This cover closes a drone's belly round its camera mount and must keep out splashing water. Coordinates in mm: x from the centreline, y from the nose, z from the floor.

- Opening: y 465 to 662, cut level at z 173 in a rounded belly whose skin is 1 thick and lowest at about z 163.
- A ledge is bonded inside the belly's edge and reaches in behind the cover's skin. It is open within x ±41, y 479 to 648, and carries one turn of foam tape, 2 thick, with 1.4 of room between ledge and skin.
- A metal plate lies above, its underside at z 187.
- Four camera posts screw up into that plate at x ±30, y 485 and 565. Shanks are 7 across; 9 mm collars begin at z 167.2, each under a 1 mm rubber washer to be squeezed by 0.2. The posts carry the camera, the cover doesn't.
- Two M3 screws into the plate at x ±33, y 612.
- A motor controller, 34 x 68, centred at x 0, y 612, with its face at z 169. Fins of 24 x 58 pass down into the airstream. Its 3 mm foam gasket needs 0.9 of squeeze.
- A panel socket, 8 across, at x 30, y 632, recessed.
- 150 a year.

Eight things pass through this cover, with seats at four different heights. A formed skin would need all those seats glued on, so I print skin, bosses and frame together in PA12 powder.

The skin is 1 mm, with a 0.7 mm gap to the belly's edge. The gap itself is open; the tape on the ledge behind it, squeezed from 2 mm to 1.4, keeps the water out. All bosses pass through the ledge's opening. Round each post a tube with a 1 mm wall rises to the plate at z 187. The posts can then be tightened hard: the tube stops the cover, and the pad at z 168 stays 0.8 mm above the collar, which squeezes the 1 mm washer by 0.2. The two rear screws have tubes to the same height.

A raised frame round the fins ends at z 166.9, 2.1 mm below the controller's face, which is the gasket at its working thickness. The window leaves 0.4 mm round the fins.

The socket sits in a well 16 mm across with its seat at z 170. The floor there is 3 mm thick, so that the panel nut has something firm to clamp.

The model, in CadQuery:

```python
"""Belly cover. The payload's posts and socket, the controller's fins and two screws pass through it, each with its seal."""

import math
import cadquery as cq

SEAM = 0.7  # gap round hatches and covers
SLIP = 0.3  # on the diameter of a printed, routed or bonded fit
HULL_WALL = 1
HULL = [
    (0, 0, 212, 212, 212, 2, 2),
    (10, 15, 203, 220, 211, 2, 2),
    (35, 34, 198, 233, 213, 2, 2),
    (80, 57, 191, 256, 217, 2, 2.1),
    (150, 80, 183, 290, 222, 2.1, 2.3),
    (250, 94, 175, 327, 228, 2.15, 2.4),
    (370, 97, 169, 351, 230, 2.15, 2.4),
    (500, 92, 164, 355, 228, 2.15, 2.4),
    (630, 83, 163, 339, 223, 2.15, 2.4),
    (760, 72, 165, 310, 216, 2.15, 2.4),
    (900, 59, 168, 275, 208, 2.1, 2.3),
    (1050, 45, 170, 245, 201, 2.1, 2.2),
    (1200, 34, 169, 226, 196, 2, 2),
    (1330, 28, 166, 220, 193, 2, 2),
    (1400, 27, 165, 219, 192, 2, 2),
    (1440, 27, 165, 219, 192, 2, 2),
]
BELLY_RUN, BELLY_MARGIN = (465, 662), 15
BELLY_DOOR = ([(BELLY_RUN[0], 140), (BELLY_RUN[1], 140), (BELLY_RUN[1], 173), (BELLY_RUN[0], 173)], 12)
GASKET = 3
GASKET_SQUEEZE = 0.9
PUSHER_DRIVE, DRIVE_FINS, DRIVE_Y = (34, 68, 18), (24, 58, 13), 612  # the pusher's controller hangs under the payload plate, behind the payload, its fins out in the airstream
PAYLOAD_Y = 525
PAYLOAD_HOLES = (60, 80)
PLATE_UNDERSIDE = 187
POST_D = 9
POST_SHANK = 7
PAD_Z = 168
POST_BOSS = 11.2
BELLY_SCREWS, BELLY_BOSS, BELLY_SEAT = 66, 9.4, 168.5  # two screws hold the back of that cover: their pitch, their bosses, and the floor of their counterbores
PAYLOAD_SOCKET, PAYLOAD_SOCKET_D, WELL_D, WELL_Z, WELL_FLOOR = (30, 632), 8, 16, 170, 3  # it stands in a well of that cover, behind the payload


def curve(xs, ys):
    """The natural cubic spline through the points, as a function."""
    steps = [b - a for a, b in zip(xs, xs[1:])]
    rates = [(b - a) / h for a, b, h in zip(ys, ys[1:], steps)]
    gain, load = [0], [0]
    for k in range(1, len(steps)):
        pivot = 2 * (steps[k - 1] + steps[k]) - steps[k - 1] * gain[-1]
        gain.append(steps[k] / pivot)
        load.append((6 * (rates[k] - rates[k - 1]) - steps[k - 1] * load[-1]) / pivot)
    bends = [0]
    for g, f in zip(gain[::-1], load[::-1]):
        bends = [f - g * bends[0]] + bends

    def value(x):
        k = min(max(sum(v <= x for v in xs) - 1, 0), len(steps) - 1)
        t = (x - xs[k]) / steps[k]
        return ys[k] + t * (ys[k + 1] - ys[k]) - steps[k] ** 2 * t * (1 - t) * ((2 - t) * bends[k] + (1 + t) * bends[k + 1]) / 6

    return value


def faired(rows, scale=lambda s: s):
    """A function that gives the row at any station."""
    columns = [curve([scale(r[0]) for r in rows], [r[k] for r in rows]) for k in range(1, len(rows[0]))]
    return lambda s: [column(scale(s)) for column in columns]


def spaced(a, b, count):
    """Stations from a to b."""
    return [a + (b - a) * k / (count - 1) for k in range(count)]


def oval(turn, half, low, high, widest, above=2, below=2):
    """A point, across and up, of a section that is an ellipse at a fullness of 2 and squarer beyond."""
    c, s = math.cos(turn), math.sin(turn)
    power = above if s > 0 else below
    reach = (abs(c) ** power + abs(s) ** power) ** (-1 / power)
    return half * c * reach, widest + (high - widest if s > 0 else widest - low) * s * reach


def ring(points):
    return cq.Wire.assembleEdges([cq.Edge.makeSpline(points, periodic=True, parameters=list(range(len(points) + 1)))])


def turns(count=36, seam=-1):
    return [2 * math.pi * k / count + seam * math.pi / 2 for k in range(count)]


hull_row = faired(HULL, math.sqrt)


def hull_section(y, depth=0.0):
    """The fuselage's row at y, 'depth' under the outside."""
    row, ahead = hull_row(y), hull_row(y + 0.01)
    return [v + way * depth * math.hypot(1, (w - v) / 0.01) for v, w, way in zip(row, ahead, (-1, 1, -1, 0, 0, 0))]


def hull(y, turn, depth=0.0):
    x, z = oval(math.pi / 2 - turn, *hull_section(y, depth))
    return cq.Vector(x, y, z)


def hull_body(depth, front, back):
    """All of the fuselage that lies 'depth' or more under its outside, between two stations."""
    stations = spaced(front, back, max(5, round((back - front) / 25)))
    return cq.Workplane(obj=cq.Solid.makeLoft([ring([hull(y, t, depth) for t in turns(32)]) for y in stations]))


def pins(places, d, top, bottom):
    """Round bars on the z axes of these places."""
    return cq.Workplane("XY", origin=(0, 0, bottom)).pushPoints(places).circle(d / 2).extrude(top - bottom)


def payload_holes():
    return [(x * PAYLOAD_HOLES[0] / 2, PAYLOAD_Y + y * PAYLOAD_HOLES[1] / 2) for y in (-1, 1) for x in (1, -1)]


def on_beam(pitch):
    """Two places on the beam that carries the pusher's controller."""
    return [(x * pitch / 2, DRIVE_Y) for x in (1, -1)]


DRIVE_SEAT, BELLY_ENDS = PLATE_UNDERSIDE - PUSHER_DRIVE[2] - GASKET + GASKET_SQUEEZE, (BELLY_RUN[0] - BELLY_MARGIN, BELLY_RUN[1] + BELLY_MARGIN)

corners, radius = BELLY_DOOR
door = (
    cq.Workplane("YZ", origin=(-150, 0, 0))
    .polyline(corners)
    .close()
    .offset2D(-SEAM, "intersection")
    .extrude(300)
    .edges("|X")
    .fillet(radius - SEAM)
)
skin = hull_body(0, *BELLY_ENDS).intersect(door).cut(hull_body(HULL_WALL, *BELLY_ENDS))

pads, seats, socket = payload_holes(), on_beam(BELLY_SCREWS), [PAYLOAD_SOCKET]
bosses = (
    cq.Workplane("XY", origin=(0, DRIVE_Y, DRIVE_SEAT))
    .rect(PUSHER_DRIVE[0] + 1, PUSHER_DRIVE[1] + 1)
    .extrude(-10)
    .edges("|Z")
    .fillet(3)
    .union(pins(pads, POST_BOSS, PAD_Z + 4, PAD_Z - 10))
    .union(pins(pads, POST_SHANK + SLIP + 2, PLATE_UNDERSIDE, PAD_Z))
    .union(pins(seats, BELLY_BOSS, BELLY_SEAT + 2, BELLY_SEAT - 10))
    .union(pins(seats, 6, PLATE_UNDERSIDE, BELLY_SEAT))
    .union(pins(socket, WELL_D + 2.4, WELL_Z + WELL_FLOOR, WELL_Z + WELL_FLOOR - 15))
    .intersect(hull_body(HULL_WALL / 2, *BELLY_ENDS))
)

fins = (
    cq.Workplane("XY", origin=(0, DRIVE_Y, DRIVE_SEAT))
    .box(DRIVE_FINS[0] + 0.8, DRIVE_FINS[1] + 0.8, 20)
    .edges("|Z")
    .fillet(2)
)
above, below = PLATE_UNDERSIDE + 10, PAD_Z - 20
result = (
    skin.union(bosses)
    .cut(pins(pads, POST_D + SLIP, PAD_Z, PAD_Z - 10))
    .cut(pins(pads, POST_SHANK + SLIP, above, below))
    .cut(pins(seats, 7 + SLIP, BELLY_SEAT, BELLY_SEAT - 10))  # nylon washer M3
    .cut(pins(seats, 3.4, above, below))
    .cut(pins(socket, WELL_D, WELL_Z, WELL_Z - 10))
    .cut(pins(socket, PAYLOAD_SOCKET_D + SLIP, above, below))
    .cut(fins)
)
```
